To hold its pace, a massage robot counts the turns of one gear on each side, and this part interrupts the light beam that does the counting. It must ride on the free end of that gear's pinion: 9 teeth, module 0.5, profile shifted by 0.3, on a fixed 1.5 mm pin that carries on past it. A fixed boss faces the pinion 1.1 mm beyond its end. The light sensor is a fork with a 2.2 mm gap, centred 0.5 mm back from the pinion's end and reaching from 5.7 to 8.5 mm from the axis. A neighbouring pinion turns 8.0 mm from the axis. The gear makes 3.78 turns for each 162 mm travelled, and we want a pulse at least every 2.5 mm. Make 40,000 a year.

Twenty slots give 20 x 3.78 = 76 pulses in 162 mm, one every 2.1 mm. They are 1 mm wide and open at the edge, cut 1.8 mm into a disc of 15.2 mm diameter, so they cross the fork's beam and the rim still clears the neighbouring pinion by 0.4 mm.

The disc is 1 mm thick and has a toothed pocket that slides over the last millimetre of the pinion. That drives it without glue and centres it in the fork, 0.6 mm from either side. A cap, 0.9 mm thick, rests on the pinion's end; the boss stands 0.2 mm above it and keeps the disc from climbing off. The cap's 1.9 mm hole stays clear of the pin.

It is moulded in black acetal, which blocks the beam. The pocket is drawn 0.5% small for a snug push fit.

The model, in FreeCAD:

```python
"""Encoder disc. Its toothed pocket sits on the end of a pinion; a fixed boss beyond the cap keeps it there.

z = 0 is the pocket's mouth; the pinion's end is at z = 1, and the cap lies above it."""

import FreeCAD as App
import Part
from FreeCAD import Vector
import math

MODULE = 0.5
PINION_TEETH = 9
PINION_SHIFT = 0.3
PIN_D = 1.5
RUN = 0.2
ENCODER_D, ENCODER_T, ENCODER_CAP, ENCODER_SLOTS = 15.2, 1.0, 0.9, 20


def polar(r, degrees):
    return Vector(r * math.cos(math.radians(degrees)), r * math.sin(math.radians(degrees)), 0)


def teeth(count, shift):
    """A spur gear's outline, 20 degrees pressure angle, with a tooth on +x."""
    pitch, pressure = MODULE * count / 2, math.radians(20)
    base, root, tip = pitch * math.cos(pressure), pitch - MODULE * (1.25 - shift), pitch + MODULE * (1 + shift)
    involute = lambda a: math.tan(a) - a
    thick = MODULE * (math.pi / 2 + 2 * shift * math.tan(pressure))
    half = lambda r: math.degrees(thick / 2 / pitch + involute(pressure) - involute(math.acos(min(base / r, 1))))
    middle = base + 0.45 * (tip - base)
    edges = []
    for k in range(count):
        a = k * 360 / count
        root_1, base_1, middle_1, tip_1 = [polar(r, a - half(r)) for r in (root, base, middle, tip)]
        root_2, base_2, middle_2, tip_2 = [polar(r, a + half(r)) for r in (root, base, middle, tip)]
        edges += [
            Part.LineSegment(root_1, base_1).toShape(),
            Part.Arc(base_1, middle_1, tip_1).toShape(),
            Part.LineSegment(tip_1, tip_2).toShape(),
            Part.Arc(tip_2, middle_2, base_2).toShape(),
            Part.LineSegment(base_2, root_2).toShape(),
            Part.LineSegment(root_2, polar(root, a + 360 / count - half(root))).toShape(),
        ]
    return Part.Face(Part.Wire(edges))


disc = Part.makeCylinder(ENCODER_D / 2, ENCODER_T)
slot = Part.makeBox(3.6, 1.0, ENCODER_T, Vector(ENCODER_D / 2 - 1.8, -0.5, 0))
disc = disc.cut([
    slot.rotated(Vector(0, 0, 0), Vector(0, 0, 1), (k + 0.5) * 360 / ENCODER_SLOTS)
    for k in range(ENCODER_SLOTS)
])
disc = disc.fuse(Part.makeCylinder(4, ENCODER_CAP, Vector(0, 0, ENCODER_T))).removeSplitter()

outline = teeth(PINION_TEETH, PINION_SHIFT)
outline.scale(0.995)
disc = disc.cut(outline.extrude(Vector(0, 0, ENCODER_T)))
disc = disc.cut(Part.makeCylinder(PIN_D / 2 + RUN, ENCODER_CAP, Vector(0, 0, ENCODER_T)))

result = disc.removeSplitter()
Part.show(result)
```
